The back of a chiller holds its hose ports and mains parts while users push hoses on with up to 95 N. With x from the centreline (right as seen from the front) and z from the base's underside, it screws to wall flanges, whose inner edges are at x = ±90, at x = ±97, z = 40, 270 and 505, tucks behind a skirt that ends at z = 520, 3 mm behind the flanges, and takes ports in bushes of 19.6 mm at (0, 154), (35, 222) and (75, 57). Also to be seated are a mains inlet (opening 27.5 × 31.5, screws ±18) at (−62, 400), a snap-in switch (22 × 30, for 2 mm sheet) at (−62, 470), a thermostat with 6 mm spindle, 40 mm knob and M4 screws at ±14 at (−62, 230), an M4 earth stud at (−50, 355) and a hood's screws at (−62 ± 20, 506); 1,500 a year.

Hose forces set the thickness. Taking a 150 mm strip between the screws, less a 20 mm port hole, 95 N × 194 / 4 over 130 × 2² / 6 gives 53 MPa in 2 mm sheet. In 1 mm sheet the stress would be four times as high and the panel would bend eight times as far. The switch's snap wings also suit 2 mm.

The panel is flat DC01 steel, 210 × 530 mm, laser-cut and powder-coated, with no bends. It laps each wall flange by 15 mm, and its upper edge rises 10 mm behind the skirt, so run-off from the top falls outside it.

The port holes are 20 mm, which lets the bushes keep the cold fittings off the steel. The mains parts stand in one column beside the ports. A 2 mm hole above the thermostat's spindle marks its knob's setting.

The part in OpenSCAD (millimetres):

```openscad
// Rear panel.

$fn = 96;

FLOOR = 50;
HEIGHT = 590;
PLATE = 2;
REAR_WIDTH = 210;
DECK = FLOOR + PLATE;
PLATE_PILOT = 2.9;
CLEAR = 4;
SMALL_PILOT = 2.3;
M4_CLEAR = 4.5;
REAR_SCREWS = [for (x = [-97, 97], z = [90, 320, 555]) [x, z]];
RETURN_X = 35;
PUMP_AXIS = 55;
PUMP_INLET = 40;
PUMP_OUTLET = 62;
RETURN_Z = 272;
PORT_HOLE = 20;
TEE_STEP = 35;
INLET_AT = [-62, 450];
SWITCH_AT = [-62, 520];
INLET_CUTOUT = [27.5, 31.5];
SWITCH_CUTOUT = [22, 30];
INLET_EARS = [-18, 18];
REAR_EARTH = [-50, 405];
HOOD_AT = [-62, 556];
HOOD_SCREWS = [-20, 20];
LIMIT_AT = [-62, 280];
LIMIT_SCREWS = [-14, 14];
KNOB_D = 40;
PUMP = [0, DECK + PUMP_AXIS];
DRAIN_TEE = PUMP + [PUMP_INLET + TEE_STEP, 0];
OUTLET_TEE = PUMP + [0, PUMP_OUTLET + TEE_STEP];
PORTS = [OUTLET_TEE, [RETURN_X, RETURN_Z], DRAIN_TEE];  // outlet, return, drain
CORNER = 3;

// Holes of diameter d at each point.
module holes(d, points) {
    for (p = points)
        translate(p) circle(d = d);
}

module outline() {
    size = [REAR_WIDTH, HEIGHT - 10 - FLOOR];
    translate([0, size[1] / 2])
        offset(r = CORNER)
            square(size - 2 * [CORNER, CORNER], center = true);
}

// Openings, at their heights in the machine.
module openings() {
    translate(INLET_AT) square(INLET_CUTOUT, center = true);
    translate(SWITCH_AT) square(SWITCH_CUTOUT, center = true);
    holes(CLEAR, REAR_SCREWS);
    holes(PORT_HOLE, PORTS);
    holes(PLATE_PILOT, [for (u = HOOD_SCREWS) HOOD_AT + [u, 0]]);
    // the thermostat's spindle, screws and index
    translate(LIMIT_AT) {
        holes(8, [[0, 0]]);
        holes(M4_CLEAR, [for (u = LIMIT_SCREWS) [u, 0]]);
        holes(2, [[0, KNOB_D / 2 + 4]]);
    }
    holes(4, [REAR_EARTH]);
    holes(SMALL_PILOT + 0.2, [for (u = INLET_EARS) INLET_AT + [u, 0]]);
}

linear_extrude(height = PLATE)
    difference() {
        outline();
        translate([0, -FLOOR]) openings();
    }
```
